This housing hangs under a drone's hopper, meters granules of 0.5 to 6 mm and lets them fly toward -x only. Heights are from the lower end of the hopper's 126 mm neck, which has four M3 threads at +7, on the axes, with heads 0.5 mm proud. A gear motor's 58 mm flange face is at -26.3, with three M3 threads on a 46 mm circle; its 32 mm gearbox rises 24 mm and its 8 mm shaft needs a 14 x 4 mm seal. A gate ring, 2 mm thick, 52 mm in bore and 135 mm over its teeth, turns by 60° above the flange. Its servo's axis is 88.5 mm out at 135°, lugs at -9, screws 48 x 10 mm apart, the nearer pair 14 mm from the axis, toward 45°. A 12 mm level sensor enters at 60°, height -10. The 158 mm disc spins anticlockwise, seen from above, from -80 to -77; its vanes reach -65, where they are 153 mm across. With granules it carries 4 kg, tripled on landing. 1,000 a year.

Collar, floor, gearbox tower, servo posts and guard all have to line up, so I mould them as one piece in PA6-GF30, with 3 mm walls; only the collar's side holes are drilled.

The collar stands 1.9 mm clear of the neck, and four pads close on the heads of the neck's threads to centre it. The tower encloses the gearbox and carries the seal on top, 20 mm above the floor. One port, from 31 to 60 mm radius and 54 degrees wide, gives 12 cm², and its 29 mm width passes 6 mm grains easily. It lies on one side and slants, because the disc carries granules round before they leave.

The gate runs on lands 0.8 mm high round journal and port, which cuts friction and leaves dust somewhere to go. The flared guard covers 212 degrees and leaves the -x side open. It clears the disc by about 8 mm, more than the largest grain. Tripled, the 4 kg are only 118 N on the collar.

The model, in build123d:

```python
"""Spreader housing. The lower end of the hopper's neck, the brief's zero height, is at z = 188 here."""

import functools
import math
from build123d import *

M3_CLEAR = 3.4
LEAD_IN = 0.5
DRAFT = 1
THIN_NUT_FLANGE = 0.5  # M3 with a thin head
NECK_D, NECK_Z = 126, 188
FLOOR_Z = 165
FLOOR_T = 3
FLOOR_R = 72
COLLAR_Z = 206
HOUSING_WALL = 3
GUARD_Z = 102
GUARD_R = 94
GUARD_HALF = 106
GUARD_TAB = (10, 10)
PORT_R, PORT_ANGLE = (31, 60), 54
PORT_AT = (40, 72)  # its middle, inside and outside: the vanes carry the granules on by 120 and 60 degrees, to the open side
GATE_T = 2
GATE_BORE = 52
GEAR_MODULE = 1.5
GATE_TEETH = 88
PINION_TEETH = 30
SERVO_ANGLE = 135
COLLAR_SCREW_Z = 195
COLLAR_GAP, COLLAR_PAD = 1.9, 10  # round the hopper's neck, which gives way to four pads
NECK_TAPE = (201.5, 4, 3)  # place, width and thickness of the foam that shuts this gap
COLLAR_SCREW_ANGLES = (0, 90, 180, 270)
DETECTOR_ANGLE = 60
DETECTOR_Z = 178
SERVO_LUG_Z = 179
SERVO_SCREWS = [(x, y) for x in (5, -5) for y in (-14, 34)]
GATE_PLAY = 0.25
GATE_LAND = (0.8, 2.5)  # the gate runs on lands round its journal and the port, clear of the floor
GEARMOTOR_FLANGE = (58, 8)
GEARMOTOR_SCREW_R = 23
GEARBOX_D = 32
GEARBOX_L = 24
SEAL_D, SEAL_W = 14, 4
DRIVE_D = 8
GATE_Z = FLOOR_Z - GATE_LAND[0] - GATE_PLAY - GATE_T
GEARMOTOR_Z = GATE_Z - GATE_PLAY
PINION_R = GEAR_MODULE * (GATE_TEETH + PINION_TEETH) / 2


def tan(degrees):
    return math.tan(math.radians(degrees))


def polar(r, degrees):
    return r * math.cos(math.radians(degrees)), r * math.sin(math.radians(degrees))


def inset(points, by):
    """An anticlockwise outline with every side moved inward."""
    moved = []
    for a, b, c in zip(points[-1:] + points[:-1], points, points[1:] + points[:1]):
        n, m = (Vector(p[1] - q[1], q[0] - p[0]).normalized() for p, q in ((a, b), (b, c)))
        shift = (n + m) * (by / (1 + n.dot(m)))
        moved.append((b[0] + shift.X, b[1] + shift.Y))
    return moved


def tiers(points, levels, radius=0):
    """A solid through (height, inset) levels of one anticlockwise outline."""
    return Solid.make_loft([(Pos(0, 0, z) * face_of(inset(points, by), radius)).outer_wire() for z, by in levels], ruled=True)


def face_of(points, radius=0):
    """A flat outline, with rounded corners."""
    face = Face(Wire.make_polygon(points))
    face = face if face.normal_at().Z > 0 else Face(Wire.make_polygon(points[::-1]))
    return face.fillet_2d(radius, face.vertices()) if radius else face


def spun(profile, axis=Axis.Z, angle=360):
    """A (radius, height) profile turned about z, or about x."""
    return Solid.revolve(Face(Wire.make_polygon([(r, 0, h) if axis == Axis.Z else (h, 0, r) for r, h in profile])), angle, axis)


def peg(at, d, z0, z1, draft=0.0):
    """An upright pin, of diameter d at z0, that narrows toward z1."""
    d1 = d - 2 * abs(z1 - z0) * tan(draft)
    return Pos(*at) * spun([(0, z0), (d / 2, z0), (d1 / 2, z1), (0, z1)])


def rod(start, way, d, length):
    return Solid.make_cylinder(d / 2, length, Plane(start, z_dir=way))


def block(x0, x1, y0, y1, z0, z1, radius=0):
    return Solid.extrude(Pos(0, 0, z0) * face_of([(x0, y0), (x1, y0), (x1, y1), (x0, y1)], radius), (0, 0, z1 - z0))


def rectangle(x0, x1, width):
    return [(x0, -width / 2), (x1, -width / 2), (x1, width / 2), (x0, width / 2)]


def sector(r0, r1, start, end):
    """A flat piece of a ring."""
    middle = (start + end) / 2
    return Face(Wire([Edge.make_line(polar(r0, start), polar(r1, start)),
                      Edge.make_three_point_arc(*(polar(r1, a) for a in (start, middle, end))),
                      Edge.make_line(polar(r1, end), polar(r0, end)),
                      Edge.make_three_point_arc(*(polar(r0, a) for a in (end, middle, start)))]))


def ring(r, count, start=0):
    return [polar(r, start + 360 * k / count) for k in range(count)]


def holes(points, d, z0, z1):
    return [peg(at, d, z0, z1) for at in points]


SERVO_PLACE = Rot(0, 0, SERVO_ANGLE) * Pos(PINION_R, 0, 0)
COLLAR_R = NECK_D / 2 + COLLAR_GAP
FLOOR_TOP = FLOOR_Z + FLOOR_T
COLLAR_LEAN = 0.6
TOWER_Z = GEARMOTOR_Z + GEARBOX_L + 0.5  # the roof of the tower that keeps the gearbox out of the granules
SEAL_Z = TOWER_Z + 2


def tower_bore(z):
    return GEARBOX_D / 2 + 0.1 + (TOWER_Z - z) * tan(COLLAR_LEAN)


def collar_bore(z):
    return COLLAR_R + (z - NECK_Z) * tan(COLLAR_LEAN)


def collar_outside(z):
    return COLLAR_R + HOUSING_WALL + (COLLAR_Z - z) * tan(COLLAR_LEAN)


def port():
    """The outlet: a slanted piece of a ring, on one side of the disc."""
    inner, outer = ([polar(r, a + side * PORT_ANGLE / 2) for side in (-1, 0, 1)] for r, a in zip(PORT_R, PORT_AT))
    face = Face(Wire([Edge.make_line(inner[0], outer[0]), Edge.make_three_point_arc(*outer), Edge.make_line(outer[2], inner[2]),
                      Edge.make_three_point_arc(*inner[::-1])]))
    return face.fillet_2d(2, face.vertices())


def collar_pad():
    """It centres the hopper's neck at a screw, above a rib for the neck's end."""
    face = lambda z: NECK_D / 2 + THIN_NUT_FLANGE + (z - COLLAR_SCREW_Z + 3) * tan(COLLAR_LEAN)
    levels = (FLOOR_TOP - 1, face(FLOOR_TOP), 1), (COLLAR_SCREW_Z + 3.5, face(COLLAR_SCREW_Z + 3.5), 0.1), (NECK_TAPE[0] - 0.5, COLLAR_R + 0.3, 0)
    pad = Solid.make_loft([Pos(0, 0, z) * Wire.make_polygon(rectangle(x, COLLAR_R + 1, COLLAR_PAD + more)) for z, x, more in levels], ruled=True)
    return [pad, tiers(rectangle(NECK_D / 2 - 2.2, COLLAR_R, 2), [(FLOOR_TOP - 1, -0.25), (NECK_Z, 0)])]


def collar_holes():
    return [((*polar(collar_outside(z), a), z), (*polar(-1, a), 0), d)
            for a, z, d in [(a, COLLAR_SCREW_Z, M3_CLEAR) for a in COLLAR_SCREW_ANGLES] + [(DETECTOR_ANGLE, DETECTOR_Z, 12.1)]]


def guard_r(z):
    return FLOOR_R + (GUARD_R - FLOOR_R) * (FLOOR_TOP - z) / (FLOOR_TOP - GUARD_Z)


def guard_openings():
    """The side where the granules fly out, and the notch between the tabs at the guard's ends."""
    tab, drop = GUARD_TAB
    opening = lambda middle, levels: Solid.make_loft([(Pos(0, 0, z) * sector(50, 200, middle - half, middle + half)).outer_wire()
        for z, half in levels], ruled=True)
    return [opening(180, ((GUARD_Z - drop, 180 - GUARD_HALF), (FLOOR_Z, 178 - GUARD_HALF))),
            opening(0, ((GUARD_Z - drop, GUARD_HALF - tab / 2), (GUARD_Z, GUARD_HALF - tab * 1.5)))]


@functools.cache
def make_spreader_housing(drilled_through=True):
    bore, mouth = collar_bore(FLOOR_TOP), collar_bore(COLLAR_Z)
    hub, land, ledge_r, lip = GATE_BORE / 2 - 0.15, FLOOR_Z - GATE_LAND[0], GEARMOTOR_FLANGE[0] / 2, SEAL_Z + SEAL_W
    tower = [(tower_bore(z) + HOUSING_WALL, z) for z in (FLOOR_TOP, SEAL_Z)]
    seat = [(tower[1][0] - 1, SEAL_Z + 1), (SEAL_D / 2 + 3.1, SEAL_Z + 1), (SEAL_D / 2 + 3, lip), (SEAL_D / 2 + LEAD_IN, lip),
            (SEAL_D / 2, lip - 1), (SEAL_D / 2, SEAL_Z), (DRIVE_D / 2 + 0.5, SEAL_Z), (DRIVE_D / 2 + 0.5, TOWER_Z)]
    with BuildPart() as housing:
        add(spun([(hub - 0.3, GEARMOTOR_Z), (hub, GEARMOTOR_Z + 0.3), (hub, land), (ledge_r, land), (ledge_r, FLOOR_Z), (guard_r(FLOOR_Z), FLOOR_Z),
                  (FLOOR_R, FLOOR_TOP), (collar_outside(FLOOR_TOP), FLOOR_TOP), (collar_outside(COLLAR_Z), COLLAR_Z),
                  (mouth + LEAD_IN, COLLAR_Z), (mouth, COLLAR_Z - LEAD_IN), (bore, FLOOR_TOP), *tower, *seat,
                  *[(tower_bore(z), z) for z in (TOWER_Z, GEARMOTOR_Z)]]))
        for a in (0, 120, 240):  # cored between the motor's screws
            extrude(Pos(0, 0, GEARMOTOR_Z) * sector(tower[0][0], hub - 2.4, a + 12, a + 108), 2.9, dir=(0, 0, 1), mode=Mode.SUBTRACT)
        with PolarLocations(0, len(COLLAR_SCREW_ANGLES)):
            add(collar_pad())
        extrude(Pos(0, 0, land) * Face(port().outer_wire().offset_2d(GATE_LAND[1])), GATE_LAND[0], dir=(0, 0, 1))
        drop = GUARD_TAB[1]
        add(Rot(0, 0, 180) * spun([(guard_r(z) - by, z)
                                   for z, by in ((FLOOR_Z, 0), (GUARD_Z - drop, 0), (GUARD_Z - drop, HOUSING_WALL),
                                                 (FLOOR_Z, HOUSING_WALL))]))
        add(guard_openings(), mode=Mode.SUBTRACT)
        add(block(GUARD_R - 2, GUARD_R + 0.2, -6, 6, GUARD_Z, GUARD_Z + 2.5))  # land for the mould's gate
        ledge = face_of([(collar_outside(FLOOR_TOP) - PINION_R - 6, -24), (12, -19), (12, 39), (-10, 39), (-31, 33), (-21, 10),
                         (-20.5, -8)], 2)
        extrude(Pos(0, 0, FLOOR_Z) * SERVO_PLACE * ledge, FLOOR_T, dir=(0, 0, 1))
        add([SERVO_PLACE * peg(at, 6.6, FLOOR_TOP, SERVO_LUG_Z, DRAFT) for at in SERVO_SCREWS])
        add([SERVO_PLACE * peg(at, 2.5, SERVO_LUG_Z, FLOOR_TOP, 0.6) for at in SERVO_SCREWS]
            + [SERVO_PLACE * peg((0, 0), 13, FLOOR_Z, FLOOR_TOP)], mode=Mode.SUBTRACT)
        extrude(Pos(0, 0, land) * port(), FLOOR_TOP - land, dir=(0, 0, 1), taper=-DRAFT, mode=Mode.SUBTRACT)
        add(holes(ring(GEARMOTOR_SCREW_R, 3), M3_CLEAR, GEARMOTOR_Z, FLOOR_TOP), mode=Mode.SUBTRACT)
        if drilled_through:
            add([rod(Vector(at) - Vector(way), way, d, HOUSING_WALL + 3) for at, way, d in collar_holes()], mode=Mode.SUBTRACT)
    return housing.part


result = make_spreader_housing()
```
